Each wheel of a small van needs a plate that ties its brake caliper to the axle, the same one front and rear, 12,000 a year, in spray and salt. From the wheel's axis, four M10 screws sit on a 76 x 52 mm rectangle (length by height) and the caliper's two M10 screws 78 mm ahead, 52 above and below; in front a hub spigot of 56 mm passes through, while at the rear the plate must keep a 62 mm bearing in its seat, let a 40 mm hub turn, and pass an 8 mm sensor tip 46 mm behind the axis. In a laden stop at 0.7 g a front brake pulls with 10.3 kN at 102 mm radius, 33 mm outboard of the plate, and the rim leaves 140 mm of radius. The caliper's piston housing, 48 mm across in front and 36 mm at the rear, lies 102 mm straight ahead of the axis and reaches inboard past the plate.

The brake's pull lies outboard of the plate, so it twists the caliper's lugs out of plane. Measured to the plate's middle, 37 mm, and over their 104 mm spacing, that is about 3.7 kN on each. With a 40 mm arm to the head of the nearest axle screw and a section about 49 mm wide, 8 mm of S355 sees roughly 280 MPa, against 355 at yield.

The centre bore settles whether one plate can serve both axles. At 56.4 mm it passes the front spigot and still covers the rear bearing's outer ring by 2.8 mm all round. The sensor's hole is cut in every plate and stays empty in front.

A flat outline with round holes is quick to laser-cut and needs no machining, as 11 mm holes suit all the M10 screws and the sensor. The front edge is cut back between the lugs to 74 mm from the axis, which clears the larger piston housing by 4 mm. Tumbling breaks the edges, and zinc plating keeps off the salt.

The model, in FreeCAD:

```python
"""Caliper plate."""

from math import sin, tan
import FreeCAD as App
import Part
from FreeCAD import Vector

PILOT_D = 56
CARRIER_T = 8
HUB_SCREWS = (76, 52)
CALIPER_LUGS = [(78, 52), (78, -52)]
SENSOR_AT = (-46, 0)
SIDES = (1, -1)


def outline(points):
    """A face through corners (u, v, radius)."""
    spots, arcs, edges = [Vector(x, y, 0) for x, y, r in points], [], []
    for k, p in enumerate(spots):
        a = (spots[k - 1] - p).normalize()
        b = (spots[(k + 1) % len(spots)] - p).normalize()
        r, half = points[k][2], a.getAngle(b) / 2
        middle = p + (a + b).normalize() * (r / sin(half) - r)
        arcs.append((p + a * (r / tan(half)), middle, p + b * (r / tan(half))))
    for k, (start, middle, end) in enumerate(arcs):
        edges.append(Part.LineSegment(arcs[k - 1][2], start).toShape())
        edges.append(Part.Arc(start, middle, end).toShape())
    return Part.Face(Part.Wire(edges))


def grid(w, h):
    return [(i * w / 2, j * h / 2) for i in SIDES for j in SIDES]


def plate(points, t, *bores):
    """A flat piece on z = 0; bores are (d, spots)."""
    part = outline(points).extrude(Vector(0, 0, t))
    return part.cut([Part.makeCylinder(d / 2, t, Vector(x, y, 0)) for d, spots in bores for x, y in spots])


ORIGIN = [(0, 0)]

half = [(-60, 40, 14), (30, 42, 20), (64, 68, 14), (94, 68, 15), (94, 30, 8), (74, 22, 8)]

result = plate([*half, *((x, -y, r) for x, y, r in half[::-1])], CARRIER_T, (PILOT_D + 0.4, ORIGIN), (11, [*grid(*HUB_SCREWS), *CALIPER_LUGS, SENSOR_AT]))
Part.show(result)
```
